- Job: two of these make the round hoop that holds a globe's ball at its poles.
- Datum: the hoop's centre. Two steel tubes lie on one axis through it, on opposite sides. Each is 7 mm outside and spans 91 to 104 mm from the centre. The piece runs from the side of one tube to the side of the other.
- The ball is 175 mm across and can shift 0.65 mm along the axis. Its print must stay 6 mm clear.
- The hoop may be at most 220 mm outside.
- The hoop stands on one point, 46° round from the lower tube, and leans 25° back from upright. A hand presses straight down on the ball with 50 N; no lasting bend is allowed.
- Assembly may spread or close the hoop by 1.5 mm across the tubes.
- Gold-coloured, for dry rooms. 60,000 a year.

A single-radius arc of 4.5 mm wire is enough. Its centreline radius is 97.75 mm, which meets the tubes near mid-length and makes the hoop 200 mm outside. The inner side is at 95.5 mm, so the shifted ball still has about 7.3 mm.

The arc is 175.8°, not 180°: each end stops 2.1° short, where it meets the flank of the 7 mm tube. The ends are cut square, and the weld fills the small gap to the tube's curve.

Strength decides the steel. Forcing the hoop by 1.5 mm takes about 45 N and gives 0.318 × 45 × 97.75/8.95 = 156 MPa at the tubes. The 50 N press is estimated at 170 to 190 MPa, still to be tested. If both peaks met, mild steel at 235 MPa would yield; S355 would just hold.

The wire is rolled, cut and welded, then brass plated.

The model, in FreeCAD:

```python
"""Meridian half."""

from math import asin, degrees
import FreeCAD as App
import Part
from FreeCAD import Vector

MERIDIAN_D = 200
MERIDIAN_WIRE = 4.5
MERIDIAN_R = (MERIDIAN_D - MERIDIAN_WIRE) / 2
SLEEVE_D = 7
HOOP_START = degrees(asin(SLEEVE_D / (MERIDIAN_D - 2 * MERIDIAN_WIRE)))
HOOP_ARC = 180 - 2 * HOOP_START

section = Part.makeCircle(MERIDIAN_WIRE / 2, Vector(MERIDIAN_R, 0, 0), Vector(0, 1, 0))
hoop = Part.Face(Part.Wire(section)).revolve(Vector(0, 0, 0), Vector(0, 0, 1), HOOP_ARC)

result = hoop
Part.show(result)
```
